A motor drives a small drone's rotor through one pair of gears. This part holds motor and rotor shaft in line.

Datum: rotor axis, on the arm's deck; x points outboard.

- Gears: module 0.3, 11 and 80 teeth, so the axes are 13.65 mm apart, with the motor at x -13.65.
- Motor: 10 x 20 mm, shaft down, front face at z -7.5. Its pinion, 4.1 mm across, is already pressed on. It loses about 1.5 W in hover and needs air; its leads leave the top.
- Two ball bearings 2 x 5 x 2.5 mm. The wheel bears on the lower one at z -7.5, the propeller hub on the upper one at z 21.
- The wheel's rim rises to z -9.75 in flight.
- Deck openings: 17.4 mm across round the rotor, 14.4 mm round the motor.
- In the drone's two front drives a lamp board, 9 x 6 x 0.8 mm, is glued to the part. It stands upright, 9 mm along y, with its back at x 6.2 and its middle at z -3.8.
- The part is clamped in a 1.2 mm gap on the deck by three screws, on radius 11.6 at 0 and ±95°.
- Load: 1.3 N thrust, 1.7 N at the teeth.
- 400,000 a year.

With teeth this small, the centre distance must not depend on assembly. I put the motor's cup and the bearing tube on one plate, so a single tool fixes the 13.65 mm. Glass-filled nylon keeps its stiffness beside a warm motor.

The bearings sit at the tube's two ends, 26 mm apart between centres, in seats 0.03 mm under size for a press fit. Four gussets brace the tube from the plate up to z 13.2.

The cup's bore is 9.94 mm, a press fit on the can. It grips fully for the lowest 2.5 mm; above that three slots open the can to the air, take glue and give the leads a way down. A 4.8 mm hole in its foot lets the pinion through, so the motor drops in complete. The foot is 1.2 mm thick and clears the wheel by 1.05 mm in flight.

The plate is 1.2 mm thick to fill its gap, with a lug at each screw.

The part in FreeCAD (millimetres):

```python
"""Motor mount. Motor cup and bearing tube on one plate, so that one tool sets the gears' centre distance; glass-filled nylon bears the motor's heat.
The origin lies on the rotor's axis, 22 mm below the deck: the brief's z 0 is z 22 here."""

import math
import FreeCAD as App
import Part
from FreeCAD import Vector

WALL = 1.0
DRAFT = 0.8  # degrees, on the outsides and the tube's bore; plate edge, holes and press seats are straight, and the cup's bore opens by 0.5 above its grip
LEAN = math.tan(math.radians(DRAFT))
SHUT_OFF = 3  # degrees, on every edge of an opening along which the mould's halves shut on each other
SHUT_LEAN = math.tan(math.radians(SHUT_OFF))
PLAY = 0.1  # here, how deep the gussets are sunk into the plate
CLEAR_R = 0.95
BOSS_R = 1.9
POD_SEAM_Z = 22
POD_SCREW_R, POD_SCREW_ANGLES = 11.6, (0, 95, -95)
MODULE = 0.3
PINION_TEETH = 11
GEAR_TEETH = 80
CENTRES = MODULE * (PINION_TEETH + GEAR_TEETH) / 2
MOTOR_D = 10
MOTOR_Z = 14.5
MOUNT_PLATE, MOTOR_CUP_Z, MOTOR_BORE, TUBE_R, TUBE_TOP_Z, GUSSET_R, GUSSET_Z = 1.2, 25, 9.94, 3.6, 43, 9.2, 36
CUP_SLOT_Z, CUP_SLOT_HALF = 17, 2
BEARING_D = 5
BEARING_WIDTH = 2.5
POD_LAMP_X = 6.2

Z_AXIS = Vector(0, 0, 1)


def rect(x0, x1, y0, y1, z):
    return Part.makePolygon([Vector(x0, y0, z), Vector(x1, y0, z), Vector(x1, y1, z), Vector(x0, y1, z), Vector(x0, y0, z)])


def rib(x0, x1, y0, y1, root, tip, lean=LEAN):
    """A drafted rib that has these sizes at its tip."""
    grow = abs(tip - root) * lean
    return Part.makeLoft([rect(x0, x1, y0, y1, tip), rect(x0 - grow, x1 + grow, y0 - grow, y1 + grow, root)], True, True)


def cone(radius, root, tip, at=(0, 0), lean=LEAN):
    """A drafted round that has its radius at height root, and narrows toward tip."""
    base, height = Vector(at[0], at[1], root), abs(tip - root)
    shape = Part.makeCone(radius, radius - height * lean, height, base, Vector(0, 0, tip - root))
    return shape.rotated(base, Z_AXIS, 90)  # keeps the seam off the gussets and within the cup's slots


def post(radius, root, tip, at=(0, 0)):
    """A drafted round that has its radius at the tip."""
    return cone(radius, tip, root, at, -LEAN)


def pin(radius, z0, z1, at=(0, 0)):
    return Part.makeCylinder(radius, abs(z1 - z0), Vector(at[0], at[1], min(z0, z1)))


def screw_arm(z, thickness):
    """An arm of the plate along x, with a round end about its screw hole."""
    edges = [
        Part.LineSegment(Vector(0, -BOSS_R, z), Vector(POD_SCREW_R, -BOSS_R, z)).toShape(),
        Part.Arc(Vector(POD_SCREW_R, -BOSS_R, z), Vector(POD_SCREW_R + BOSS_R, 0, z), Vector(POD_SCREW_R, BOSS_R, z)).toShape(),
        Part.LineSegment(Vector(POD_SCREW_R, BOSS_R, z), Vector(0, BOSS_R, z)).toShape(),
        Part.LineSegment(Vector(0, BOSS_R, z), Vector(0, -BOSS_R, z)).toShape(),
    ]
    arm = Part.Face(Part.Wire(edges)).extrude(Vector(0, 0, thickness))
    return arm.cut(pin(CLEAR_R, z - 1, z + thickness + 1, (POD_SCREW_R, 0)))


def motor_cup_slots():
    """Three slots leave the can open to the air that the propeller drives down past the motor, and take the glue; the leads run down the inboard one."""
    top = MOTOR_CUP_Z + 1
    return [rib(-CENTRES - 8, -CENTRES, -1.4, 1.4, top, CUP_SLOT_Z, SHUT_LEAN), rib(-CENTRES - CUP_SLOT_HALF, CUP_SLOT_HALF - CENTRES, -8, 8, top, CUP_SLOT_Z, SHUT_LEAN)]


plate, top, motor = POD_SEAM_Z, POD_SEAM_Z + MOUNT_PLATE, (-CENTRES, 0)

arm = screw_arm(plate, MOUNT_PLATE)
part = pin(6.5, plate, top).multiFuse(
    [Part.makeBox(CENTRES, 9, MOUNT_PLATE, Vector(-CENTRES, -4.5, plate))]
    + [arm.rotated(Vector(), Z_AXIS, angle) for angle in POD_SCREW_ANGLES]
).removeSplitter()

cup = MOTOR_D / 2 + 1.2
part = part.multiFuse([
    post(TUBE_R, plate, TUBE_TOP_Z),
    cone(TUBE_R + (TUBE_TOP_Z - plate) * LEAN, plate, MOTOR_Z),
    cone(cup, plate, MOTOR_CUP_Z, motor),
    cone(cup, plate, MOTOR_Z - 1.2, motor),
]).removeSplitter()

gusset = rib(TUBE_R - WALL, GUSSET_R + WALL, -WALL / 2, WALL / 2, top - PLAY, GUSSET_Z).common(
    cone(GUSSET_R, top - PLAY, GUSSET_Z, lean=(GUSSET_R - TUBE_R + 0.2) / (GUSSET_Z - top))
)
part = part.multiFuse([gusset.rotated(Vector(), Z_AXIS, angle) for angle in (*POD_SCREW_ANGLES, 180)]).removeSplitter()

part = part.multiFuse([
    rib(POD_LAMP_X - 1.1, POD_LAMP_X - 0.05, -2, 2, plate, MOTOR_Z + 1),
    rib(3, POD_LAMP_X - 0.5, -WALL / 2, WALL / 2, plate, MOTOR_Z + 1),
]).removeSplitter()

part = part.cut([pin(MOTOR_BORE / 2, MOTOR_Z, MOTOR_CUP_Z, motor), cone(MOTOR_BORE / 2, CUP_SLOT_Z + 0.5, MOTOR_CUP_Z, motor, -0.009)])
part = part.cut([cone(MOTOR_D / 2 + 0.3, MOTOR_CUP_Z, MOTOR_CUP_Z - 0.6, motor, 0.6), pin(2.4, 0, MOTOR_Z, motor)])
part = part.cut(motor_cup_slots())
for mouth, way in ((MOTOR_Z, 1), (TUBE_TOP_Z, -1)):
    part = part.cut([
        pin(BEARING_D / 2 - 0.015, mouth, mouth + way * BEARING_WIDTH),
        cone(BEARING_D / 2 + 0.15, mouth, mouth + way * 0.4, lean=0.6),
        cone(2.1, mouth, top),
    ])

result = part.removeSplitter()
Part.show(result)
```
